The head of our animatronic animal must come off for service, and one person has to be able to refit it. Design the neck's half of that joint.

The neck beam is a 25 mm square tube that rises forward at 24°. Its end is cut upright, and your part is welded on, with the middle of its front face on the beam's axis. The skull's half is an upright steel plate, 80 mm square and 8 mm thick, which will be drilled and tapped to match yours. Tools come from behind, along the neck.

If the head jams in mid-swing, the drive can put 80 N m into the joint, in the nodding direction, before it cuts out. The head weighs about 6 kg, which acts about 0.3 m ahead of the joint, and it must hang in place by itself while it is being fastened. Annual need: 20.

I match the skull's plate with an 80 mm square of 5 mm S355, laser-cut.

Four M8 screws on a 60 mm square go into the skull, the lower two through 9 mm holes and the upper two through 9 mm slots. A jam loads the upper or lower pair with 80 / 0.06 = 1,330 N. On the rear face the beam sits 2.2 mm low, so from its upper edge to the upper screws is 18.5 mm, and the plate bends at 1,330 x 18.5 / 333 mm³ = 74 MPa.

The screws stand 30 mm to each side. Their 13 mm heads clear the beam by 11 mm, so a key goes straight in from behind.

The slots are open to the top edge, so the head is lowered on with its upper screws already in the skull's plate, their heads 6 mm off it. Resting in the slots' ends, these screws also set how straight the head sits: 0.2 mm of error over their 60 mm tilts it by 0.2°. The slots end 0.5 mm higher than 9 mm holes would, so the lower screws keep 0.5 mm of play all round and start while the head hangs. There is also an 8 mm hole in the middle.

The head's weight tips it forward with 6 x 9.81 x 0.3 = 18 N m. Only jamming would keep plain dowels in their holes, but the upper screws' heads hold it: they stand 70 mm above the plates' lower edge, so the pair takes 18 / 0.07 = 260 N, a fifth of a jam's load. The skull's plate needs four M8 threads and no dowels.

The model, in CadQuery:

```python
"""Neck flange, drawn flat: y is up, and z = 0 is the face that is welded to the beam."""

import cadquery as cq

MEDIUM = 5
CLEAR = {3: 3.4, 4: 4.5, 5: 5.5, 6: 6.6, 8: 9, 10: 11}  # clearance holes
FLANGE = 80
FLANGE_BOLTS = 60
SLOT = FLANGE - FLANGE_BOLTS + 8  # twice the depth of the upper slots; M8 screws that rest in their ends stand on the square
thick = MEDIUM
bolt = CLEAR[8]
middle = 8

plate = (
    cq.Workplane("XY")
    .box(FLANGE, FLANGE, thick, centered=(True, True, False))
    .edges("|Z")
    .fillet(4)
    .faces(">Z")
    .workplane()
    .hole(middle)
    .pushPoints([(-FLANGE_BOLTS / 2, -FLANGE_BOLTS / 2), (FLANGE_BOLTS / 2, -FLANGE_BOLTS / 2)])
    .hole(bolt)
    .pushPoints([(-FLANGE_BOLTS / 2, FLANGE / 2), (FLANGE_BOLTS / 2, FLANGE / 2)])  # open to the top edge
    .slot2D(SLOT, bolt, 90)
    .cutThruAll()
)

result = plate
```
